The middle 400 V coil of our transformer needs its outgoing conductor, from the foil's outer end to the terminal plate. It carries 1,443 A, and 24 kA for 2 s in a fault.

Distances run forward from the coil's axis, heights from the floor. The foil's flat is at 160 mm, welded from 365 to 1,055 mm up. High-voltage copper begins at a radius of 209 mm and ends 1,031 mm up; stay 36 mm from it. A barrier tube, 187 mm in inner radius, ends at 1,088 mm.

Above, an earthed clamp's flange has its underside at 1,160 mm and its tip at 205 mm. Keep 5.5 mm of air.

An insulator holds the top, with its shimmed face at 220 mm and M12 bolts at 1,204 and 1,272 mm. Allow the coil 4 mm of error in height and 2 mm sideways. The terminal plate laps the front from 1,254 mm up, with M4 screws 25 mm to each side at 1,286 mm. Add an M4 point for a voltmeter. Make 300 a year.

Coil, insulator and terminal stand in one line, so lead and bar can be one piece of 10 mm copper, with no brazed joint between them. It is laser-cut flat, bent twice at 20 mm inside radius and coated, but stays bare where the foil is welded on, where the terminal plate laps it and round the voltmeter's hole.

Along the foil it is 60 mm wide. Its front edges then lie √(170² + 30²) = 172.6 mm from the axis, 36.4 mm from the high-voltage copper; at 75 mm wide only 34.9 mm would be left. Above the coil it widens to 75 mm.

From 1,104 mm it slants forward over the barrier and under the clamp, and passes the flange's tip with 8.6 mm of air. A 7.5 mm slit runs through the lower bend.

The head has two upright slots, 20 x 16 mm, which give M12 bolts the 4 and 2 mm asked for. The lower one leaves the smallest section: (75 − 16) x 10 = 590 mm², or 2.4 A/mm², and 41 A/mm² in a fault. The voltmeter's M4 hole is at 1,176 mm, clear of the upper bend.

The part in CadQuery (millimetres):

```python
"""Phase bar B."""

import cadquery as cq

LAP_M = 4
COIL_0 = 350
INNER_PACK, MIDDLE_PACK, OUTER_PACK = (137, 144), (152, 158), (166, 172)
DUCT = MIDDLE_PACK[0] - INNER_PACK[1]
INNER_FLAT = INNER_PACK[1] + DUCT / 2
MIDDLE_FLAT = INNER_FLAT + MIDDLE_PACK[1] - MIDDLE_PACK[0]
FINISH_R = MIDDLE_FLAT + OUTER_PACK[1] - OUTER_PACK[0]
LEAD_W, LEAD_T, LEAD_0 = 60, 10, COIL_0 + 10
BAR_W = 75
BAR_T = 10
BAR_BACK = 220
BAR_TOP = 1298
BAR_Y = BAR_BACK + BAR_T / 2
BAR_BOLTS_Z = (1204, 1272)
EASY_BEND = 20
BAR_FLARE = (1072, 1087)  # where the middle bar widens
BAR_SLIT, SLIT_Z = 7.5, (1135, 1080)  # in the middle bar; as narrow as the laser cuts it
SENSE_SCREW_Z = 1176
BAR_SLOT = (20, 16)
FINISH_Y = FINISH_R + LEAD_T / 2
MIDDLE_BAR_PATH = ((-BAR_Y, BAR_TOP), (-BAR_Y, 1160), (-FINISH_Y, 1104), (-FINISH_Y, LEAD_0))
LAP_SCREW_X = 25
LAP_SCREW_Z = 1286
SIDES = (-1, 1)


def bent(path, t, radii):
    """The section of a strip along its middle line, with the inside radius of each bend."""
    points = [cq.Vector(*p) for p in path]
    ways = [(b - a).normalized() for a, b in zip(points, points[1:])]
    normals = [cq.Vector(-w.y, w.x) for w in ways]
    mitres = [normals[0], *[(a + b) * (1 / (1 + a.dot(b))) for a, b in zip(normals, normals[1:])], normals[-1]]
    left, right = ([p + m * (side * t / 2) for p, m in zip(points, mitres)] for side in (1, -1))
    section = cq.Sketch().polygon([*left, *right[::-1], left[0]])
    for k, radius in enumerate(radii, 1):
        inside, outside = (left, right) if ways[k - 1].cross(ways[k]).z > 0 else (right, left)
        for corner, r in ((outside[k], radius + t), (inside[k], radius)):
            section = section.reset().vertices(cq.selectors.NearestToPointSelector(corner.toTuple())).fillet(r)
    return section.reset()


def with_bar_head(strip):
    """Slots for the insulator's bolts, and tapped holes for the small screws."""
    back = cq.Workplane("XZ", origin=(0, -BAR_BACK, 0))
    slots = back.pushPoints([(0, z) for z in BAR_BOLTS_Z]).slot2D(*BAR_SLOT, angle=90).extrude(BAR_T)
    screws = (
        back.pushPoints([(0, SENSE_SCREW_Z), *[(s * LAP_SCREW_X, LAP_SCREW_Z) for s in SIDES]])
        .circle(LAP_M / 2)
        .extrude(BAR_T)
    )
    return strip.cut(slots).cut(screws)


def make_phase_bar_b():
    """One with the outer lead of the middle coil."""
    high, low = MIDDLE_BAR_PATH[1:3]
    slit_y = low[0] + (high[0] - low[0]) * (SLIT_Z[0] - low[1]) / (high[1] - low[1])
    slit_path = ((slit_y, SLIT_Z[0]), low, (low[0], SLIT_Z[1]))
    slit = (
        cq.Workplane("YZ")
        .placeSketch(bent(slit_path, 2 * BAR_T, (EASY_BEND - BAR_T / 2,)))
        .extrude(BAR_SLIT / 2, both=True)
    )
    edge = [(LEAD_W / 2, LEAD_0), (LEAD_W / 2, BAR_FLARE[0]), (BAR_W / 2, BAR_FLARE[1]), (BAR_W / 2, BAR_TOP)]
    outline = (
        cq.Workplane("XZ")
        .polyline([*edge, *[(-x, z) for x, z in edge[::-1]]])
        .close()
        .extrude(BAR_BACK + BAR_T)
    )
    bar = (
        cq.Workplane("YZ")
        .placeSketch(bent(MIDDLE_BAR_PATH, BAR_T, (EASY_BEND, EASY_BEND)))
        .extrude(BAR_W / 2, both=True)
        .intersect(outline)
        .cut(slit)
    )
    return with_bar_head(bar)


result = make_phase_bar_b()
```
